Top cover with lifting handle for a pool robot, wet and in sun; 20,000 a year. Positions are x/y/z in mm from the floor under the robot's centre, y toward the handle.
- Lift: 155 N upward at 0/73.5/229; fingers pass beneath, over a tunnel floor at z 207.
- Upper shell: opening ±131.4, ledge from z 207 (y −30) to 221 (y 96); ST3.5 at ±120.5/−14/200, ±120.5/58/210.
- Tunnel liner: ST2.9 at ±59/80/222.
- Lid latch: hooks x ±50.5 to ±54.5 catch under z 193, y −31.5.
- Pump duct: 60 mm, top 0/11/203.5. Its grille panel hooks under z 190, x ±41, y −3 to 7.
- Charging socket: M22 with flat, −98/31/222.
- Button: 20 mm, 94/39/217.5.
- Selector: stem 10×8, 98/65/228, three places 4 apart, 3 mm detent ball at y 58.6.
- Electronics cup: ST2.9 at 96/16/207, 74/62/207.

The handle's pull decides the shape. The deck rises in a raised band to the rear, and the grip is the part of it over the tunnel, so no separate handle has to be joined on. It is moulded in ASA with 3 mm walls.

Two ribs 1.6 mm thick run under the grip to x ±64, past the liner's screws at ±59, which take the pull down. Their lower edges are round for the fingers and leave 22 mm above the tunnel's floor. With an 80 mm hand I reckon on roughly 30 MPa, so the grip needs a load test.

A recess at z 204 holds the grille panel over a 61 mm hole for the duct. Ledges beside two slots catch the panel's legs. Two rounded keepers at the front edge take the latch's hooks. The socket, button and selector each have a flat pad or well, and three notches under the selector's plinth hold its ball.

CAD program (build123d, mm):

```python
"""Deck."""

from functools import cache
from math import cos, hypot, radians, sin, tan
from build123d import *

WALL = 3
DRAFT = 0.7
SEAT_DRAFT = 0.55
COVE = 1.5
ROOT = 1
SPLIT_Z = 87  # seam between chassis and body shell
NOSE_Y = 169.5
HOOD_START = 87  # slope of the hood line at the seam
HOOD_ARCS = [(90, 30), (170, 30), (210, 15), (720, 11.5)]  # radius and turn, from the nose to the rear
DECK_X, DECK_FRONT = 131, -30
PUMP_Y = 11
ST29 = dict(pilot=2.3, boss=6.2, clear=3.3)
ST35 = dict(pilot=2.8, boss=7.4, clear=3.9)
SIDES = (1, -1)
UP, DOWN = (0, 0, 1), (0, 0, -1)
CUT, KEEP = Mode.SUBTRACT, Mode.INTERSECT


def polar(radius, angle, centre=(0, 0)):
    return centre[0] + radius * cos(radians(angle)), centre[1] + radius * sin(radians(angle))


def lean(height, draft=DRAFT):
    return height * tan(radians(draft))


def block(x0, x1, y0, y1, z0, z1, draft=0, r=0):
    """A pad with these sizes at z0 that narrows by its draft toward z1."""
    (x0, x1), (y0, y1), less = sorted((x0, x1)), sorted((y0, y1)), lean(abs(z1 - z0), draft)

    def plan(inset):
        with BuildSketch() as sketch:
            with Locations(((x0 + x1) / 2, (y0 + y1) / 2)):
                size = (x1 - x0 - 2 * inset, y1 - y0 - 2 * inset)
                RectangleRounded(*size, max(r - inset, 0.3)) if r else Rectangle(*size)
        return sketch.sketch.face()

    return blend((z0, plan(0)), (z1, plan(less))) if draft else upright(plan(0), z0, z1)


def peg(at, along, d, length, draft=DRAFT):
    """A round boss or core pin, d across at its start, that narrows by its draft."""
    plane = Plane(at, z_dir=along)
    return Solid.make_cone(d / 2, d / 2 - lean(length, draft), length, plane) if draft else Solid.make_cylinder(d / 2, length, plane)


def boss(tip, inward, screw, length):
    """A screw boss, from its tip to its root."""
    return peg(tip, inward, screw["boss"], length, -DRAFT)


def corners(body, inside=True):
    """The edges at which its faces meet sharply: the inside corners, or the outside ones."""
    sides = {}
    for face in body.faces():
        for edge in face.edges():
            sides.setdefault(edge, []).append(face.normal_at(edge @ 0.5))
    turns = {edge: normals[0].cross(normals[1]).dot(edge % 0.5) for edge, normals in sides.items() if len(normals) == 2}
    return ShapeList(edge for edge, turn in turns.items() if (-turn if inside else turn) > sin(radians(45)))


def pilot(mouth, inward, screw, depth):
    """The cored hole for a tapping screw, with its lead-in."""
    r = screw["pilot"] / 2
    return Plane(mouth, z_dir=inward) * turned([(0, 0), (r + 0.5, 0), (r + 0.05, 0.6), (r - 0.07, depth), (0, depth)])


def turned(profile):
    """A body of revolution about z from points (radius, height)."""
    with BuildPart() as body:
        with BuildSketch(Plane.XZ):
            add(outline(profile))
        revolve(axis=Axis.Z)
    return body.part


def outline(points):
    """A face through corners (u, v), or (u, v, radius) where the corner is round."""
    with BuildSketch() as face:
        with BuildLine():
            Polyline([p[:2] for p in points], close=True)
        make_face()
        for u, v, radius in (p for p in points if len(p) == 3):
            fillet(face.vertices().sort_by_distance((u, v, 0))[0], radius)
    flat = face.sketch.face()
    return flat if flat.normal_at().Z > 0 else -flat


def both_sides(points):
    """The corners of a symmetric outline from those of its right half."""
    return [*points, *((-p[0], *p[1:]) for p in reversed(points) if p[0])]


def across(profile, x0, x1):
    """A side profile (y, z), drawn out across the robot."""
    face = profile if isinstance(profile, Face) else outline(profile)
    return Solid.extrude(Plane.YZ.offset(x0) * face, (x1 - x0, 0, 0))


def lengthwise(profile, y0, y1):
    """A front profile (x, z), drawn out along the robot."""
    return Solid.extrude(Plane.XZ.offset(-y0) * outline(profile), (0, y1 - y0, 0))


def upright(plan, z0, z1):
    """A plan outline (x, y), drawn out upward."""
    face = plan if isinstance(plan, Face) else outline(plan)
    return Solid.extrude(Pos(0, 0, z0) * face, (0, 0, z1 - z0))


def blend(*sections, ruled=True):
    """A loft through (height, outline) sections."""
    return Solid.make_loft([Pos(0, 0, z) * (s if isinstance(s, Face) else outline(s)).outer_wire() for z, s in sections], ruled)


def pair(solid):
    return [solid, solid.mirror(Plane.YZ)]


def hood_point(slope, out=0):
    """The point (y, z) of the hood line where it has this slope, moved outward by out."""
    y, z, now = -NOSE_Y, SPLIT_Z, HOOD_START
    for k, (radius, turn) in enumerate(HOOD_ARCS):
        end = slope if k == len(HOOD_ARCS) - 1 else max(slope, now - turn)
        centre = polar(radius, now - 90, (y, z))
        (y, z), now = polar(radius, end + 90, centre), end
        if end == slope:
            break
    return polar(out, slope + 90, (y, z))


def hood_z(y):
    """Height of the hood line."""
    low, high = -2, HOOD_START
    for _ in range(40):
        middle = (low + high) / 2
        low, high = (middle, high) if hood_point(middle)[0] > y else (low, middle)
    return hood_point(low)[1]


LEDGE_X = 126
DECK_CORNER_Y, DECK_CORNER_R, DECK_REAR = 83, 20, 96
DECK_SCREWS = [(120.5, -14, 200), (120.5, 58, 210)]  # x, y and z of the boss's tip on each side
LINER_SCREW = (59, 80, 222)


def deck_plan(grow, front):
    """The outline of deck and lid from above."""
    x, y = DECK_X + grow, DECK_CORNER_Y + grow
    with BuildSketch() as plan:
        with BuildLine():
            ThreePointArc((x, y), (0, DECK_REAR + grow), (-x, y))
            Polyline((-x, y), (-x, front), (x, front), (x, y))
        make_face()
        fillet(plan.vertices().group_by(Axis.Y)[-1], DECK_CORNER_R + grow)
    return plan.sketch.face()


DECK_ROWS = [(-34, 0.5, 79, 0.6, 1), (-10, 1.2, 78, 2, 3.5), (14, 2, 76.5, 4, 7), (38, 2.6, 75, 6.5, 11), (60, 2.8, 73, 8.5, 15), (80, 2.2, 71, 7.5, 14.5), (99, 0.2, 69, 0.6, 2)]
BAND_BLEND = 10
RECESS_Z, RECESS_BLEND = 204, 2
RECESS_FLOOR = [(70, -50), (45, 55, 4)]
RECESS_TOP, RECESS_FLARE = 250, (24, 16)  # spread of the side walls and of the rear wall up to that height
WINDOW = [(41, 56.6), (50.3, 63.6), (46, 66.6)]  # plan of the opening into the handle's tunnel
SILL = [(40.8, 206.2), (48.6, 223)]  # its lower edge from the front, a land 1 mm wide
WINDOW_R = 6
DUCT_HOLE, GRIP_Z = 61, 230.6
GRIP_RIBS, GRIP_RIB_X, GRIP_RIB_WALL = [(73.5, 229), (86.5, 228)], 64, 1.6  # y and lower edge of the ribs under the grip, their half length and thickness
KEEPER_X, KEEPER_FRONT, KEEPER_Z = (49, 56), -31.5, 193
APRON_X, APRON_Z, FLANGE_Z = 46, 187, 199
SOCKET, SOCKET_PAD = (-98, 31, 222), 33  # centre and height of the socket's pad, and its size
SOCKET_BARREL, SOCKET_FLAT = 22, 10.3
BUTTON = (94, 39, 217.5)  # centre and floor of the button's well
SELECTOR = (98, 65, 228)  # centre and top of the selector's plinth
SELECTOR_TRAVEL = 4
PLINTH_WALL, DETENT_Y, DETENT_NOTCH = 2.1, -6.4, (3.8, 1.1)  # the ball's place from the selector's stem; width and depth of a notch
OUTLET_LEG_X, OUTLET_LEG_Y, OUTLET_CATCH_Z, OUTLET_BARB = (39.3, 41.1), (-3, 7), 190, 0.9
POD_SCREWS, POD_TOP = [(96, 16), (74, 62)], 207


@cache
def deck_body(depth):
    """The deck's outside, or what lies this far under it."""
    edge, sections = DECK_X + 4 + depth, []
    for y, crown, band, lift, middle in DECK_ROWS:
        base, foot = hood_z(y) - depth, band + BAND_BLEND
        shoulder = lambda x: (x, base + crown * (1 - ((x - 70) / (DECK_X - 70)) ** 2))
        top = shoulder(foot)[1] + lift
        with BuildSketch() as section:
            with BuildLine():
                for s in SIDES:
                    ThreePointArc(*((s * x, z) for x, z in map(shoulder, (edge, (edge + foot) / 2, foot))))
                    ThreePointArc((s * foot, top - lift), (s * (band + foot) / 2, top - 0.68 * lift), (s * band, top))
                ThreePointArc((band, top), (0, top - lift + middle), (-band, top))
                Polyline(shoulder(edge), (edge, 180 - depth), (-edge, 180 - depth), (-edge, shoulder(edge)[1]))
            make_face()
        sections.append(Plane.XZ.offset(-y) * section.sketch.face().outer_wire())
    with BuildPart() as body:
        add(Solid.make_loft(sections))
        (x0, y0), (x1, y1, r) = RECESS_FLOOR
        side, rear = RECESS_FLARE
        with BuildPart(mode=Mode.PRIVATE) as recess:
            add(blend((RECESS_Z - depth, both_sides([(x0 + depth * 0.6, y0), (x1 + depth * 0.6, y1 + depth * 0.7, r + depth)])),
                      (RECESS_TOP - depth, both_sides([(x0 + side + depth * 0.6, y0), (x1 + side + depth * 0.6, y1 + rear + depth * 0.7, r + 3 + depth)]))))
            fillet(recess.edges().group_by(Axis.Z)[0].sort_by(Axis.Y)[1:], COVE + depth)
        add(recess.part, mode=CUT)
        fillet([edge for edge in body.edges(Select.NEW) if edge.center().Z > RECESS_Z + 2 and edge.center().Y > DECK_FRONT], COVE if depth else RECESS_BLEND)
        x, y, z = SOCKET
        add(peg((x, y, z - depth), DOWN, SOCKET_PAD - depth, 12, -8))
        add(peg((x, y, z - depth), UP, SOCKET_PAD + 2 * depth, 15, -8), mode=CUT)
        x, y, z = BUTTON
        add(peg((x, y, z - depth), UP, 22.5 + 1.6 * depth, 18, -20), mode=CUT)
        x, y, z = SELECTOR
        rim = depth * PLINTH_WALL / WALL
        add(block(x - 17 + rim, x + 17 - rim, y - 11.5 + rim, y + 11.5 - rim, z - depth, z - 12, -12, 6 - rim))
    return body.part


def window_plan(grow):
    """The window's corners are round on the recess's sloping wall, and so flattened from above."""
    slope = RECESS_FLARE[1] / hypot(RECESS_FLARE[1], RECESS_TOP - RECESS_Z)
    middle = (WINDOW[0][1] + WINDOW[-1][1]) / 2
    corners = [(x + grow, y / slope + (grow if y > middle else -grow) / slope, WINDOW_R) for x, y in WINDOW]
    return outline(both_sides(corners)).transform_geometry(Matrix([[1, 0, 0, 0], [0, slope, 0, 0], [0, 0, 1, 0]]))


def deck_openings():
    """Holes that go right through the deck."""
    x, y, _ = SELECTOR
    (x0, x1), (y0, y1) = OUTLET_LEG_X, OUTLET_LEG_Y
    socket = peg((*SOCKET[:2], 212), UP, SOCKET_BARREL + 0.4, 12, 0) & block(-140, SOCKET[0] + SOCKET_FLAT + 0.2, 0, 60, 212, 224)
    return [blend((195, window_plan(-0.3)), (245, window_plan(0.3))), peg((0, PUMP_Y, 195), UP, DUCT_HOLE, 12, 0), socket, peg((*BUTTON[:2], 210), UP, 20.6, 12, 0),
            block(x - 5 - SELECTOR_TRAVEL, x + 5 + SELECTOR_TRAVEL, y - 4.2, y + 4.2, 220, 232), *pair(block(x0 - OUTLET_BARB - 0.3, x1 + 0.1, y0 - 0.2, y1 + 0.2, RECESS_Z, OUTLET_CATCH_Z - 1, -SEAT_DRAFT))]


def grip_edge():
    """Blunts the wall's edge under the grip."""
    x, y = WINDOW[-1]
    return lengthwise(both_sides([(x + 5.5, 220), (x + 5, GRIP_Z, WINDOW_R)]), y - 4, y + 4) & across([(y - 3, 220), (y + 4, 220), (y + 4, GRIP_Z + 1), (y - 1.6, GRIP_Z + 1)], -60, 60)


def grip_ribs(play=0.0):
    """Stiffen the grip and give the fingers round edges; with play, their notches in the liner."""
    x, half, ribs = GRIP_RIB_X, GRIP_RIB_WALL / 2 + play, []
    for y, z in GRIP_RIBS:
        with BuildPart() as rib:
            add(block(-x, x, y - half, y + half, z - play, 242, -SEAT_DRAFT, half - 0.05))
            fillet(rib.edges().group_by(Axis.Z)[0], half - 0.2)
        ribs.append(rib.part)
    return ribs


def window_sill():
    """Blunts the wall's edge below and beside the opening."""
    low, (x, z) = SILL
    return lengthwise(both_sides([(*low, WINDOW_R), (x, z), (x + 0.1, z + 5)]), RECESS_FLOOR[1][1] - 1, WINDOW[1][1])


def detent_notches():
    """Under the plinth, one for each of the selector's three places."""
    (x, y, z), (wide, deep) = SELECTOR, DETENT_NOTCH
    notch = Solid.extrude(Plane.XZ.offset(-y) * outline([(-wide / 2, 0), (wide / 2, 0), (0, deep)]), (0, DETENT_Y - 2, 0))
    return [Pos(x + k * SELECTOR_TRAVEL, 0, z - WALL) * notch for k in (-1, 0, 1)]


def deck_bosses():
    """Tip and screw of each boss under the deck."""
    return [*(((s * x, y, z), ST35) for x, y, z in DECK_SCREWS for s in SIDES), *(((s * LINER_SCREW[0], *LINER_SCREW[1:]), ST29) for s in SIDES), *(((x, y, POD_TOP), ST29) for x, y in POD_SCREWS)]


@cache
def make_deck():
    with BuildPart() as room:
        add(deck_body(WALL), clean=False)
        flanges = [block(x0, x1, DECK_FRONT + 0.6, DECK_FRONT + 2.8, z, z + 22, -DRAFT) for x0, x1, z in ((-APRON_X, APRON_X, APRON_Z), (60, LEDGE_X - 1, FLANGE_Z), (-60, 1 - LEDGE_X, FLANGE_Z))]
        add([*flanges, *grip_ribs(), *(boss(tip, UP, screw, 30) for tip, screw in deck_bosses())], mode=CUT, clean=False)
    with BuildPart() as deck:
        add(deck_body(0))
        add(room.part, mode=CUT)
        add(upright(deck_plan(0, DECK_FRONT), 170, 250), mode=KEEP)
        with BuildPart() as keeper:  # the latch's hooks catch under these
            add(block(*KEEPER_X, KEEPER_FRONT, KEEPER_FRONT + 3.5, RECESS_Z - 0.5, KEEPER_Z, DRAFT))
            front = keeper.edges().filter_by(Axis.X).sort_by(Axis.Y)[:2].sort_by(Axis.Z)
            fillet(front[0], 2.2)
            fillet(keeper.edges().filter_by(Axis.X).sort_by(Axis.Y)[0], 1.4)
            mirror(about=Plane.YZ)
        add(pair(block(OUTLET_LEG_X[1], OUTLET_LEG_X[1] + 2.5, *OUTLET_LEG_Y, RECESS_Z - WALL, OUTLET_CATCH_Z, SEAT_DRAFT)))  # the outlet panel's barbs catch under these
        add([*deck_openings(), *detent_notches()], mode=CUT)
        add([grip_edge(), window_sill()], mode=CUT)
        fillet(corners(deck).filter_by_position(Axis.Y, DECK_FRONT + 2.5, DECK_FRONT + 3.5), ROOT)  # behind the apron and the flanges
        fillet(corners(deck).filter_by(lambda edge: abs(edge.center().X) < GRIP_RIB_X + 1 and any(abs(edge.center().Y - y) < GRIP_RIB_WALL for y, _ in GRIP_RIBS)), WALL / 4)  # round the grip's ribs
        add([pilot(tip, UP, screw, max(hood_z(tip[1]) - tip[2] - 1.8, 9)) for tip, screw in deck_bosses()], mode=CUT)
    return deck.part


result = make_deck()
```
